- Padding for the lower back of a rider of up to 115 kg, in a seat back that leans 22°.
- It lies in a sewn cloth pocket, 352 mm wide, 107 mm high and 29 mm deep inside, with 11 mm corners. The pocket's front edges are rounded by 7 mm.
- A stitched seam runs up the middle of the pocket's front and leaves 26.5 mm of depth there.
- A flat backing cloth closes the pocket and carries the load to the seat frame.
- Worst push: 420 N, if the whole lean of the rider rests here.
- Dry, outdoors; four pieces a year.

The backing cloth carries the rider, so this piece only has to spread the push and fill its pocket. A plain slab of foam, cut from sheet, is enough: 420 N over 348 × 103 mm is 12 kPa. Common seat foam, of about 4 kPa at 40% compression, goes nearly flat under that, so the sheet must be a firm grade, of at least 8 kPa at 40%.

The thickness is 30 mm, 1 mm more than the pocket's depth, so that the foam fills the pocket and keeps its cloth taut. A 25 mm slab would pass under the middle seam with 1.5 mm to spare and stay clear of the pocket's rounded front edges, but beside the seam 4 mm of the 29 mm depth would stay empty, and the cloth would lie loose there. Foam gives way by the 1 mm that 30 mm is too much at the front, the 3 mm at the rounded edges and the 3.5 mm under the seam, so the slab needs no groove and no rounding. The model shows it as cut, before the pocket presses it.

All round it is 2 mm smaller than the pocket, so it goes in without rucking the cloth. The corners have a 9 mm radius to follow the pocket's 11. It has no holes, since glue on the backing cloth keeps it in place.

CAD program (CadQuery, mm):

```python
"""Lumbar foam."""

import cadquery as cq

SEAM_FIRST = 95
LUMBAR_HALF, LUMBAR_FOOT = 177, -14

x0, x1 = 3 - LUMBAR_HALF, LUMBAR_HALF - 3
y0, y1 = LUMBAR_FOOT + 3, SEAM_FIRST - 3
thickness = 30  # as cut; the pocket, 29 deep, presses it

result = (
    cq.Workplane("XY")
    .center((x0 + x1) / 2, (y0 + y1) / 2)
    .rect(x1 - x0, y1 - y0)
    .extrude(thickness)
    .edges("|Z")
    .fillet(9)
)
```
